This cover hides a tube-handling arm and closes the cabinet's face from x 0 to 264 mm and z 159 to 355 (x from the left side, y back from the face, z up from the bench). Inside stands a cap puller 76 mm wide at x 78, y -140, up to z 298, and hoses reach z 330 near x 102, y -18; a capped tube, 10.5 mm wide with its top at z 267, swings at 60 mm radius about x 78, y -48 and must pass freely toward a 254 mm carousel at x 277, y -142. The bulkhead at y 25 has 4.5 mm holes at x 13 and 200, z 180, and M4 nuts above them at z 363, while 5 mm posts at x 62 and 100, y -162 carry 9 mm heads whose undersides lie at z 165; users pull or lift the nose with 50 N, and 300 are needed yearly. A guard of 2 mm sheet lies on the bulkhead's front from x 7 to 195 and z 160 to 306, but leaves its corner left of x 20 and below z 190 free, an apron ends below the cover at z 159, and a hood goes on above it from z 355.5 and covers the M4 nuts.

The swinging tube reaches x 143 and must pass on to the carousel. So the corner between nose and face is cut away up to x 172, with its roof at z 269 or higher, at least 2 mm over the caps.

The nose is a box that runs out to y -180 and narrows from 110 to 101 mm. At the cap puller its right wall still leaves about 2.3 mm. The roof falls from z 349 to 337, above the hoses.

Two pins and two screwed ears hold the rear. A 50 N lift at the nose would bend those ears, so a forked sill slides under the posts' heads with 0.8 mm of play and takes the load there.

Flame-retardant ABS is moulded with 3 mm walls and drawn to the front. The underside must stay open for the arm, so ledges along it lean 3° and let core and cavity shut on each other.

CAD program (CadQuery, mm):

```python
"""Arm housing."""

import math
import cadquery as cq

RIGHT = (1, 0, 0)
FRONT = (0, -1, 0)
CLEAR = {3: 3.4, 4: 4.5, 5: 5.5, 6: 6.6}  # clearance holes

HEIGHT = 465
FACE_D = 25  # depth of the front covers; the bulkhead stands behind them
WALL, DRAFT, LOW_DRAFT, EDGE_R = 3, 1, 0.6, 4
INSIDE_R, ROOT_R = WALL / 2, 0.8  # where walls meet, and at the roots of bosses and low steps
SHUT_OFF, LEDGE = 3, 2  # open edges lean so far from the pull, for the mould's halves to shut along them; where a wall can't, a ledge behind it does, from this width on
SEAM_X, LOW_SEAM, HIGH_SEAM, SEAM = 264, 159, 355, 1
HOOD_X0 = 16
HOOD_X1 = 178
HOOD_TOP = 480
HOOD_END = 80
BOW = 11
BOW_STEP = 2
HOOD_MID = (HOOD_X0 + HOOD_X1) / 2
BOW_R = ((HOOD_X1 - HOOD_MID) ** 2 + (BOW - BOW_STEP) ** 2) / (2 * (BOW - BOW_STEP))
NOSE_Y, NOSE_R = -180, 250  # the arc of arm housing and apron
NOSE_CENTRE = (HOOD_MID, NOSE_Y + NOSE_R)
NOSE_LEFT, NOSE_RIGHT, NOSE_ROOF = (17, 19), (127, 120), (349, 337)  # at the cabinet's face, at the nose
BAY_Y, BAY_X, BAY_TOP = -125, 172, (273, 269)  # the loading bay
CHEEK_END = (150, 22)  # where the bay's slanted cheek ends, in plan
SOFFIT_EDGE = [(NOSE_RIGHT[0] + 0.5, -BOW), (NOSE_RIGHT[0] + 2.5, CHEEK_END[1])]  # the free edge of the bay's soffit, in plan
POCKET_AT, POCKET_SIZE, POCKET_DEEP, POCKET_FRAME = (231, 260), (26, 12), 8, (36, 20, 1.5)
EAR_W, EAR_H = 14, 15  # the arm housing's ears lie under the hood
SILL_Y, KEEPERS, SHOULDER, SHOULDER_HEAD = -156, [(62, -162), (100, -162)], (5, 10), (9, 4)  # a sill in its nose slides under the heads of two shoulder screws
PLATE_Z, PLATE_T = 92, 8
PLATE_TOP = PLATE_Z + PLATE_T
HOUSING_PINS, HOUSING_EARS = [[(x, z) for x in (13, 200)] for z in (180, HIGH_SEAM + 8)]


def lean(length, draft=DRAFT):
    return length * math.tan(math.radians(draft))


def beyond(plane):
    """All that lies on the side to which a plane looks."""
    return cq.Workplane(plane).rect(4 * HEIGHT, 4 * HEIGHT).extrude(2 * HEIGHT)


def rounded(width, height, radius):
    """A rectangle with round corners."""
    return cq.Sketch().rect(width, height).vertices().fillet(radius)


def face_plan(inset):
    """The cabinet's face seen from above, as a tall solid: round at the cabinet's corner, stepped out and bowed under the hood."""
    half = HOOD_MID - HOOD_X0 - inset
    step_y = BOW_R - BOW - math.sqrt((BOW_R - inset) ** 2 - half**2)
    face = (
        cq.Workplane("XY")
        .moveTo(inset, HOOD_END)
        .lineTo(inset, 2 * EDGE_R)
        .tangentArcPoint((2 * EDGE_R, inset), relative=False)
        .lineTo(HOOD_MID - half, inset)
        .lineTo(HOOD_MID - half, step_y)
        .threePointArc((HOOD_MID, inset - BOW), (HOOD_MID + half, step_y))
        .lineTo(HOOD_MID + half, inset)
        .lineTo(SEAM_X + 1, inset)
        .lineTo(SEAM_X + 1, HOOD_END)
        .close()
        .extrude(HOOD_TOP + 10)
    )
    if not inset:
        face = (
            face.edges("|Z")
            .filter(lambda e: abs(e.Center().y) < 0.1 and HOOD_X0 - 1 < e.Center().x < HOOD_X1 + 1)
            .fillet(ROOT_R)
        )
    return face


def tray(z0, z1):
    """A drafted front cover from its outline at the rear edge."""
    return (
        cq.Workplane("XZ", origin=(SEAM_X / 2, FACE_D, (z0 + z1) / 2))
        .placeSketch(rounded(SEAM_X, z1 - z0, 2))
        .extrude(FACE_D + BOW + 2, taper=DRAFT)
        .intersect(face_plan(0))
    )


def tray_room(z0, z1):
    """The room in a tray of those outer sizes, behind the bow."""
    return (
        cq.Workplane("XZ", origin=(SEAM_X / 2, FACE_D, (z0 + z1) / 2))
        .rect(SEAM_X - 2 * WALL, z1 - z0 - 2 * WALL)
        .extrude(FACE_D + BOW + 2, taper=DRAFT)
        .intersect(face_plan(WALL))
    )


def along_nose(pair, y):
    """A size that runs evenly from the cabinet's face to the nose."""
    return pair[0] + (pair[1] - pair[0]) * y / NOSE_Y


def underside(inset):
    """The arm housing's lower edge, just over the apron, and the top of its sill and ledges."""
    return cq.Plane((0, FACE_D, LOW_SEAM + 0.2 + inset), RIGHT, (0, lean(1, LOW_DRAFT), 1))


def nose(inset):
    """The box that stands out over the arm."""
    near, far = FACE_D / 2, NOSE_Y - 10
    roof = cq.Plane((0, 0, NOSE_ROOF[0] - inset), RIGHT, (0, NOSE_ROOF[0] - NOSE_ROOF[1], NOSE_Y))
    box = (
        cq.Workplane("XY")
        .polyline([
            (along_nose(side, y) + way * inset, y)
            for side, way, y in ((NOSE_LEFT, 1, near), (NOSE_LEFT, 1, far), (NOSE_RIGHT, -1, far), (NOSE_RIGHT, -1, near))
        ])
        .close()
        .extrude(HEIGHT)
        .intersect(cq.Workplane("XY").center(*NOSE_CENTRE).circle(NOSE_R - inset).extrude(HEIGHT))
        .intersect(beyond(roof))
    )
    if inset:
        return box.intersect(beyond(underside(inset))).edges("not >Y").fillet(INSIDE_R)
    return box.edges("not(<Z or >Y)").fillet(WALL)


def bay_recess(inset):
    """What the bay's slanted cheek and its soffit take from the cabinet's face."""
    x, y = CHEEK_END
    outline = (
        cq.Workplane("XY")
        .polyline([SOFFIT_EDGE[0], (BAY_X + 0.5, -BOW), (BAY_X - inset / 4, -WALL), CHEEK_END, SOFFIT_EDGE[1]])
        .close()
    )
    if inset:
        outline = outline.offset2D(inset, "intersection")
    soffit = cq.Plane((0, y, BAY_TOP[0] + inset), RIGHT, (0, -lean(1), -1))
    recess = outline.extrude(HEIGHT).intersect(beyond(soffit))
    if not inset:
        recess = (
            recess.edges()
            .filter(lambda e: e.Center().x > x and e.Center().z > 1 and -BOW + 1 < e.Center().y < y - 1)
            .fillet(INSIDE_R)
        )
    return recess


def finger_pocket(inset):
    return (
        cq.Workplane("ZX", origin=(POCKET_AT[0], -2 + inset, POCKET_AT[1]))
        .placeSketch(rounded(POCKET_SIZE[1] + 2 * inset, POCKET_SIZE[0] + 2 * inset, 2 + inset))
        .extrude(POCKET_DEEP + 2, taper=2 * DRAFT)
        .faces(">Y")
        .edges()
        .fillet(INSIDE_R + inset)
    )


def arm_housing_body():
    """It runs on below the housing's underside."""
    # the root of the nose on the bowed face
    root = cq.selectors.BoxSelector((HOOD_X0 + 0.5, -BOW, LOW_SEAM), (NOSE_RIGHT[0] + 1, 0, HIGH_SEAM - WALL))
    body = tray(100, HIGH_SEAM - SEAM / 2).union(nose(0)).edges(root).fillet(ROOT_R)
    body = body.cut(bay_recess(0))
    frame = (  # the frame round the finger pocket
        cq.Workplane("XZ", origin=(POCKET_AT[0], 0, POCKET_AT[1]))
        .placeSketch(rounded(*POCKET_FRAME[:2], 2))
        .extrude(POCKET_FRAME[2], taper=10)
    )
    body = body.union(frame).cut(finger_pocket(0))
    ears = (  # two ears for its screws
        cq.Workplane("XZ", origin=(0, FACE_D, 0))
        .pushPoints([(x, HIGH_SEAM + (EAR_H - WALL) / 2) for x, _ in HOUSING_EARS])
        .rect(EAR_W, EAR_H + WALL)
        .extrude(WALL)
        .edges("|Y")
        .fillet(2)
    )
    return body.union(ears)


def arm_housing_opening():
    """Its open underside lies between ledges, and ends at a forked sill, which keeps the nose down so that no pull or lift bends the ears"""
    rim, (cheek_x, cheek_y) = WALL + LEDGE, CHEEK_END
    side, left = rim + lean(FACE_D - rim, SHUT_OFF), NOSE_LEFT[0] + rim
    height = LOW_SEAM + 3 * WALL - PLATE_TOP
    opening = (
        cq.Workplane("XY", origin=(0, 0, PLATE_TOP))
        .polyline([
            (rim, FACE_D), (side, rim), (left, rim), (left + lean(rim - SILL_Y, SHUT_OFF), SILL_Y),
            *[(along_nose(NOSE_RIGHT, y) - WALL, y) for y in (SILL_Y, BAY_Y)],
            (cheek_x - rim, BAY_Y), (cheek_x - rim, cheek_y), (cheek_x + rim + LEDGE, cheek_y),
            (BAY_X, rim), (SEAM_X - side, rim), (SEAM_X - rim, FACE_D),
        ])
        .close()
        .extrude(height)
        .edges("|Z")
        .filter(lambda e: abs(e.Center().y - rim) < 0.1 and not left - 1 < e.Center().x < BAY_X + 1)
        .fillet(WALL)
    )
    length, wide = 2 * SHOULDER_HEAD[0], (SHOULDER[0] + 2.5) / 2
    narrow = wide - lean(length, SHUT_OFF)
    slot = (
        cq.Workplane("XY", origin=(0, 0, PLATE_TOP))
        .polyline([(-narrow, 0), (narrow, 0), (wide, length), (-wide, length)])
        .close()
        .extrude(height)
        .faces("<Y")
        .edges("|Z")
        .fillet(2)
    )
    for x, y in KEEPERS:
        opening = opening.union(slot.translate((x, y - SHOULDER[0], 0)))
    return opening


def stands_out(edge):
    """Tells the corners of the room behind the face from its hollows and its smooth seams."""
    x, y, z = edge.Center().toTuple()
    beside_bow = abs(y - WALL) < 0.1 and x < HOOD_X1 and LOW_SEAM + 10 < z < HIGH_SEAM - 10
    over_soffit = y > 0 and abs(z - BAY_TOP[0] - WALL) < 1
    on_pocket = abs(x - POCKET_AT[0]) < 20 and y > WALL + 0.1
    return not (beside_bow or over_soffit or on_pocket)


def rear_bosses(body, points, d, pilot):
    """Bosses from a cover's face back to the bulkhead, cored down to the wall."""
    length = FACE_D - WALL
    root = d / 2 + lean(length, LOW_DRAFT)
    boss = (  # drafted, with a radius at the root
        cq.Workplane(obj=cq.Solid.makeCone(d / 2, root, length, cq.Vector(0, FACE_D, 0), cq.Vector(*FRONT)))
        .union(cq.Workplane("XZ", origin=(0, WALL, 0)).circle(root + ROOT_R + 0.1).extrude(WALL / 3))
        .edges(cq.selectors.RadiusNthSelector(1))
        .fillet(ROOT_R)
    )
    # moulded holes, which narrow from their mouths by the least draft
    core = cq.Workplane(
        obj=cq.Solid.makeCone(pilot / 2, pilot / 2 - lean(length, LOW_DRAFT), length, cq.Vector(0, FACE_D, 0), cq.Vector(*FRONT))
    )
    for x, z in points:
        body = body.union(boss.translate((x, 0, z))).cut(core.translate((x, 0, z)))
    return body


room = (
    tray_room(100, HIGH_SEAM - SEAM / 2)
    .cut(bay_recess(WALL))
    .cut(finger_pocket(WALL))
    .intersect(beyond(underside(WALL)))
)
room = room.edges("not >Y").filter(stands_out).fillet(INSIDE_R).union(nose(WALL))

# the loading bay takes away the corner between box and face, up to the soffit's edge
bay = (
    cq.Workplane("YZ", origin=(HOOD_MID, 0, 0))
    .polyline([(BAY_Y, 100), (FACE_D, 100), (FACE_D, BAY_TOP[0] + 1), (BAY_Y, BAY_TOP[1])])
    .close()
    .extrude(BAY_X - HOOD_MID)
    .faces("<Y")
    .edges(">Z")
    .fillet(EDGE_R)
    .intersect(
        cq.Workplane("XY")
        .polyline([(0, NOSE_Y), (SOFFIT_EDGE[0][0], NOSE_Y), *SOFFIT_EDGE, (SOFFIT_EDGE[1][0], HOOD_END), (0, HOOD_END)])
        .close()
        .extrude(HEIGHT)
    )
)

housing = (
    arm_housing_body()
    .intersect(beyond(underside(0)))
    .cut(room)
    .cut(arm_housing_opening())
    .cut(bay)
    .cut(  # cheek and soffit end before the guard
        cq.Workplane("XY", origin=(HOOD_MID, CHEEK_END[1], 100))
        .box(BAY_X - HOOD_MID, FACE_D - CHEEK_END[1], BAY_TOP[0] + 2 * WALL - 100, centered=False)
    )
)
housing = rear_bosses(housing, HOUSING_PINS, 9, 3.6)
rear = cq.Workplane("XZ", origin=(0, FACE_D, 0))
housing = housing.cut(rear.pushPoints(HOUSING_PINS).circle(4.2 / 2).extrude(8, combine=False))
rear = cq.Workplane("XZ", origin=(0, FACE_D, 0))
housing = housing.cut(rear.pushPoints(HOUSING_EARS).circle(CLEAR[4] / 2).extrude(WALL, combine=False))

result = housing
```
